This is the yellow back of a plush toy's right eye, as one faces the toy, 28.5 mm across. From the seat on the fur, z points outward, x away from the nose and y up.

A black lens, 27 mm across but trimmed at the eye's edge, is centred at x = -1.5, y = 1 and rests at z = 2; behind, it has an 18 mm hollow, centred on x = y = 0, whose roof is at z = 2.77 at its edge and rises toward the middle. Yellow must show beside it, flush with a dome of 42 mm radius that peaks at z = 5.8 and rounds down, at 4 mm radius, to z = 2.5 at the eye's edge. Pegs of 2.4 mm, the first from the lens and three from a heart-shaped lid over it, come through at (-5, 10), (-5.5, -4), (5.5, -4) and (0, -7), and are melted into heads 4.4 mm wide and 1 mm high that may not stand proud behind.

Behind the seat lie 3.7 mm of squeezed fur and felt, then a spring washer with a 6.2 mm bore whose fingers end at z = -10.5. The eye must not turn, and must bear a 90 N pull. Build 20,000 a year.

ABS is tough and stakes well. The floor is 2 mm thick, and a crescent of rim rises from it beside the lens, 2.5 mm at its widest. Where the crescent would get thinner than 0.5 mm, I let the floor carry on alone.

A 17.8 mm spigot, 0.6 mm high, enters the lens's hollow and stiffens the floor. Its edge reaches z = 2.60 where the hollow's roof is at 2.79, which leaves 0.19 mm. At 0.8 mm high it would reach 2.80, and the lens might ride on it and not on the floor. The four 2.6 mm holes have counterbores 1 mm deep, so the staked heads end level with the back.

The post is 7.2 mm thick at the seat and 13.5 mm long. It necks to 6 mm and carries two 7 mm barbs, the first with its face at z = -10.5, where the washer's fingers stop. A bore from the front keeps its wall near 2 mm, against sink marks. The neck still has 23 mm², so 90 N makes 4 MPa. A 3 mm stud, 7.8 mm above the post, stops the eye turning. The barbs are undercuts, so the mould has two slides. These lie behind a fixed plate that forms the stud, the counterbores and the post's first 4.5 mm, and the barbs must come out through it. The post tapers to 7.07 mm at the plate's far side, so they clear it by 0.04 mm a side. A post 7 mm thick at the seat would taper there to 6.87 mm, and they would catch by 0.06 mm a side.

CAD program (CadQuery, mm):

```python
"""Right eye cup. The tough back of an eye: its rim locates the lens, and its barbed post takes the washer."""

import math
import cadquery as cq

RIGHT = 1
FUR = 3  # thickness of the fur behind the seat, knit and pile, before it is squeezed
EYE_D = 28.5
CUP_T, EYE_LAND = 2, 0.5
DOME_R, DOME_D, DOME_BLEND = 42, 30, 4  # a flat dome that turns steeply down toward DOME_D
PUPIL_D, PUPIL_AT, GLANCE = 27, (-2, 1), 0.5  # off centre toward the nose, so that the cup's rim shows as a crescent; both glance to the right
HORN_W = 0.5  # where the crescent gets thinner than this, the cup's floor carries it on to its point
SPIGOT_D = 18
SPIGOT_H = 0.6  # stays clear of the roof of the lens's hollow
LID_PEGS, LENS_PEG = [(-5.5, -4), (5.5, -4), (0, -7)], (-5, 10)  # the lid's pass through lens and cup, the lens's through the cup
PEG_D = 2.4
EYE_PLAY = 0.2
STAKE_D = 4.4
STAKE_H = 1
POST_D, POST_L, POST_BORE = 7.2, 13.5, 2.8  # post and stud follow an awl between the knit's loops; no hole is cut, which would run
NECK_L, BARB_ROOT_D, BARB_Z, BARB_PITCH, BARB_LAND, BARBS = 4.5, 6, 10.5, 1.2, 0.3, 2
BARB_D = 7  # less than the post at NECK_L, since the barbs leave the mould through the plate that forms it
PATCH_T = 1
PATCH_SQUEEZE = 0.3
KEY_D, KEY_Y = 3, 7.8  # a stud through fur and felt keeps the heart upright
WASHER_Z = PATCH_SQUEEZE - FUR - PATCH_T
DOME_Z = CUP_T + EYE_LAND - sum(math.sqrt(r**2 - x**2) for r, x in ((DOME_R - DOME_BLEND, DOME_D / 2 - DOME_BLEND), (DOME_BLEND, (EYE_D - DOME_D) / 2 + DOME_BLEND)))
RIB_DRAFT = 0.8


def dome():
    """What lies under an eye's surface."""
    blend_r = DOME_D / 2 - DOME_BLEND
    turn = math.asin(blend_r / (DOME_R - DOME_BLEND))  # where the dome meets its blend
    edge = math.asin((EYE_D / 2 - blend_r) / DOME_BLEND)
    blend_z = DOME_Z + (DOME_R - DOME_BLEND) * math.cos(turn)

    def on_dome(angle):
        return DOME_R * math.sin(angle), DOME_Z + DOME_R * math.cos(angle)

    def on_blend(angle):
        return blend_r + DOME_BLEND * math.sin(angle), blend_z + DOME_BLEND * math.cos(angle)

    return (
        cq.Workplane("YZ")
        .lineTo(EYE_D / 2, 0)
        .lineTo(*on_blend(edge))
        .threePointArc(on_blend((edge + turn) / 2), on_dome(turn))
        .threePointArc(on_dome(turn / 2), (0, DOME_Z + DOME_R))
        .close()
        .revolve(360, (0, 0, 0), (0, 1, 0))
    )


def pupil_at(side):
    return side * PUPIL_AT[0] + GLANCE, PUPIL_AT[1]


def crescent(side):
    """Where the cup's rim stands up beside the pupil; it runs on past the eye's edge."""
    x, y = pupil_at(side)
    off, pupil = math.hypot(x, y), PUPIL_D / 2
    horns = ((pupil + EYE_PLAY / 2) ** 2 - (EYE_D / 2 - HORN_W) ** 2 - off**2) / (2 * off)
    plane = cq.Plane(origin=(x, y, 0), xDir=(x, y, 0), normal=(0, 0, 1))
    return (
        cq.Workplane(plane)
        .moveTo(-off - horns - EYE_D / 2, 0)
        .rect(EYE_D, 2 * EYE_D)
        .extrude(EYE_D)
        .cut(cq.Workplane(plane).circle(pupil + EYE_PLAY / 2).extrude(EYE_D))
    )


def post_bore():
    depth = POST_L + SPIGOT_H
    return cq.Workplane(
        obj=cq.Solid.makeCone(
            POST_BORE / 2,
            POST_BORE / 2 - rib_lean(depth),
            depth,
            cq.Vector(0, 0, CUP_T + SPIGOT_H),
            cq.Vector(0, 0, -1),
        )
    )


def lens_peg(side):
    return side * LENS_PEG[0], LENS_PEG[1]


def peg_holes(places):
    holes = cq.Workplane("XY").pushPoints(places).circle((PEG_D + EYE_PLAY) / 2).extrude(EYE_D)
    counterbores = cq.Workplane("XY").pushPoints(places).circle((STAKE_D + EYE_PLAY) / 2).extrude(STAKE_H)
    return holes.union(counterbores)


def rib_lean(height):
    return height * math.tan(math.radians(RIB_DRAFT))


side = RIGHT

floor = cq.Workplane("XY").circle(EYE_D).extrude(CUP_T)
spigot = cq.Workplane("XY").circle((SPIGOT_D - EYE_PLAY) / 2).extrude(CUP_T + SPIGOT_H)
cup = dome().intersect(floor.union(crescent(side))).union(spigot)

barbs = [(d / 2, -BARB_Z - k * BARB_PITCH - land) for k in range(BARBS) for d, land in ((BARB_ROOT_D, 0), (BARB_D, 0), (BARB_D, BARB_LAND))]
post = (
    cq.Workplane("XZ")
    .polyline([
        (0, 0),
        (0, -POST_L),
        (BARB_ROOT_D / 2 - 0.3, -POST_L),
        *barbs[::-1],
        (BARB_ROOT_D / 2, -NECK_L - 0.4),
        (POST_D / 2 - rib_lean(NECK_L), -NECK_L),
        (POST_D / 2, 0),
    ])
    .close()
    .revolve(360, (0, 0, 0), (0, 1, 0))
)
cup = (
    cup.union(post)
    .edges(cq.selectors.BoxSelector((-POST_D, -POST_D, -0.1), (POST_D, POST_D, 0.1), boundingbox=True))
    .fillet(0.5)
)

key_l = -WASHER_Z - EYE_PLAY
key = (
    cq.Workplane(obj=cq.Solid.makeCone(KEY_D / 2 - rib_lean(FUR), KEY_D / 2, key_l, cq.Vector(0, KEY_Y, -key_l), cq.Vector(0, 0, 1)))
    .faces("<Z")
    .edges()
    .chamfer(KEY_D / 3)
)

result = cup.union(key).cut(post_bore()).cut(peg_holes([*LID_PEGS, lens_peg(side)]))
```
